- Joins a swivelling patient seat to its slewing ring. Datum: swivel axis at the plate's underside, x forward.
- Ring: six M8 threads on a 124 mm circle, the first at 30° from x; bore 104 mm.
- Aluminium seat rails, 70 mm high, stand with their inner faces at y = ±160. A crossbar's rear face is at x = 180.
- A 12 mm locking lever hangs upright at x = 145, from a pivot 50 mm above the datum. It must swing 11° forward and stop there.
- A screw's nut block stands on top, held by M6 screws at x = −80.5, y = ±20.
- Loads: 1.16 kN m tilting from a reclined 160 kg patient; 4.7 kN sideways from the lever, shared with guides below; 1.9 kN along x at the nut.
- 300 a year.

Everything in the seat meets here, so I use one thick plate: 12 mm 6061-T6, which welds to the aluminium rails. It is laser-cut, then drilled and tapped.

It fills the 320 mm between the rails and runs from x = −100 to the crossbar at 180, which gives 280 mm of weld along each rail. The tilting moment puts 4 x 1,160 / (6 x 0.124) = 6.2 kN on the worst ring screw, well within an M8.

The lever's slot is 12.4 mm wide, 0.2 mm of play a side. Its front end at x = 160.8 is just where the lever's flank arrives at 11°, so the plate is also the stop. Sideways, the round steel lever meets the slot's flat flank along a line only 12 mm long. If the slot took the whole 4.7 kN, the contact pressure would be about 1,100 MPa, and the aluminium would yield there until the lever lay in a groove. The lever's pivot lugs and guides are welded on beside the slot, which softens the aluminium there to a yield strength of about 115 MPa. Backed by solid metal, it bears about 2.5 times that, 290 MPa, before it flows, so the groove is 4,700 / (290 x 12) = 1.4 mm wide and 0.04 mm deep, which adds little to the play.

The thickness gives the M6 threads twice their diameter. An 80 mm hole inside the ring's bore saves 0.16 kg.

The model, in OpenSCAD:

```openscad
// Seat plate.

$fn = 96;

DETENT_D = 12;
DETENT_R = 145;
SLEW_IN_PCD = 124;
SEAT_RAIL_W = 50;
SEAT_Y = 210;
SEAT_Z = 572;
SEAT_IN = SEAT_Y - SEAT_RAIL_W;
SEAT_PLATE = [-100, 180];
SEAT_PLATE_T = 12;
DETENT_Z = 622;
DETENT_SWING = 11;
NUT_X = -98;
NUT_L = 35;
BOTH = [-1, 1];

NUT_SCREWS = [for (s = BOTH) [NUT_X + NUT_L / 2, s * 20]];

far = DETENT_R + (DETENT_Z - SEAT_Z) * tan(DETENT_SWING) + DETENT_D / 2 / cos(DETENT_SWING);

module ring_of(count, pcd, start = 0) {
    for (k = [0 : count - 1])
        rotate(start + 360 * k / count)
            translate([pcd / 2, 0])
                children();
}

module detent_slot() {
    offset(r = 2)
        offset(delta = -2)
            translate([DETENT_R - 8, -6.2])
                square([far - DETENT_R + 8, 2 * 6.2]);
}

linear_extrude(height = SEAT_PLATE_T)
    difference() {
        translate([SEAT_PLATE[0], -SEAT_IN])
            square([SEAT_PLATE[1] - SEAT_PLATE[0], 2 * SEAT_IN]);
        detent_slot();
        circle(r = 40);
        ring_of(6, SLEW_IN_PCD, 30)
            circle(d = 9);
        for (p = NUT_SCREWS)
            translate(p)
                circle(d = 6);
    }
```
